This bar sits at the tip of an extending arm. Two push rods drive it forward, and it carries the front axle and a camera. Datum: the arm's centre line, x across, y up.

The rods, 8 mm in diameter with M4 threads in their ends, meet its back face at x = ±76 mm. Four axle blocks, 10 mm wide, bolt to its front face at x = ±38 and ±113.5, each with M3 threads at y = ±9. A camera bracket 44 mm wide bolts to the front at (±10, 16) with M3 screws.

Behind it, a fixed plate leaves 7 mm to the blocks' mounting face at the end of travel. Across, keep within x = ±120. Belt pull on the axle draws each outer block back with up to 380 N. Exposed to knocks, dry use, two a year.

Only 7 mm is available in depth, so the bar is 6 mm thick, and the rod ends and the heads of the rod and block screws sink into it. It is milled from 6061-T6 and anodised black.

The rods locate in 8 mm seats 3 mm deep, and countersunk M4 screws hold them from the front. The blocks' eight M3 screws are countersunk from the back, where the fixed plate comes within 1 mm.

The bar is 237 × 26 mm. It is weakest at the rod holes, where about 17 mm of the height remains. There 380 N × 37.5 mm over 102 mm³ gives 140 MPa, about half the alloy's yield.

A 72 mm wide tab in the middle rises to y = 22 and takes the camera bracket's two tapped holes. Its inner corners have 3.5 mm radii, which suit an ordinary end mill.

The model, in OpenSCAD:

```openscad
// Axle bar.

$fn = 96;
eps = 0.01;

SIDES = [-1, 1];
CLEAR = [[3, 3.4], [4, 4.5]];
SUNK_HEAD = [[3, 6.72], [4, 8.96]];
LEAD_IN = 0.5;
ROD_D = 8;
SLIDING_ROD_X = 76;
AXLE_BAR_T = 6;
AXLE_BAR_H = 26;
TAB_HALF = 36;
TAB_TOP = 22;
TAB_R = 3.5;
ROD_SEAT = 3;
CLAMP_T = 10;
CLAMP_SCREW = 9;
CLAMP_X = [-113.5, -38, 38, 113.5];
BRACKET_SCREWS = both(10, 16);
CLAMP_SCREWS = [for (x = CLAMP_X, s = SIDES) [x, s * CLAMP_SCREW]];

function both(x, y = 0) = [[-x, y], [x, y]];

// A flat-bottomed hole down from the origin.
module bore(d, depth) {
    translate([0, 0, -depth])
        cylinder(d = d, h = depth + eps);
}

// A through hole with a 90 degree countersink, down from the origin.
module countersunk(m) {
    clear = lookup(m, CLEAR);
    head = lookup(m, SUNK_HEAD);
    sink = (head - clear) / 2;

    bore(clear, AXLE_BAR_T + eps);
    translate([0, 0, -sink])
        cylinder(r1 = clear / 2, r2 = head / 2 + eps, h = sink + eps);
}

module lead_in(d, size = LEAD_IN) {
    translate([0, 0, -size])
        cylinder(r1 = d / 2, r2 = d / 2 + size + eps, h = size + eps);
}

module seat(d, depth) {
    bore(d, depth);
    lead_in(d);
}

module on_face(z, points) {
    for (p = points)
        translate([p[0], p[1], z])
            children();
}

module from_below(points) {
    on_face(0, points)
        mirror([0, 0, 1])
            children();
}

module shape() {
    offset(r = -TAB_R)
        offset(delta = TAB_R)
            union() {
                square([2 * CLAMP_X[3] + CLAMP_T, AXLE_BAR_H], center = true);
                translate([-TAB_HALF, 0])
                    square([2 * TAB_HALF, TAB_TOP]);
            }
}

module bar() {
    difference() {
        linear_extrude(AXLE_BAR_T)
            shape();
        from_below(CLAMP_SCREWS)
            countersunk(3);
        from_below(both(SLIDING_ROD_X))
            seat(ROD_D, ROD_SEAT);
        on_face(AXLE_BAR_T, both(SLIDING_ROD_X))
            countersunk(4);
        on_face(AXLE_BAR_T, BRACKET_SCREWS)
            bore(3, AXLE_BAR_T + eps);
    }
}

bar();
```
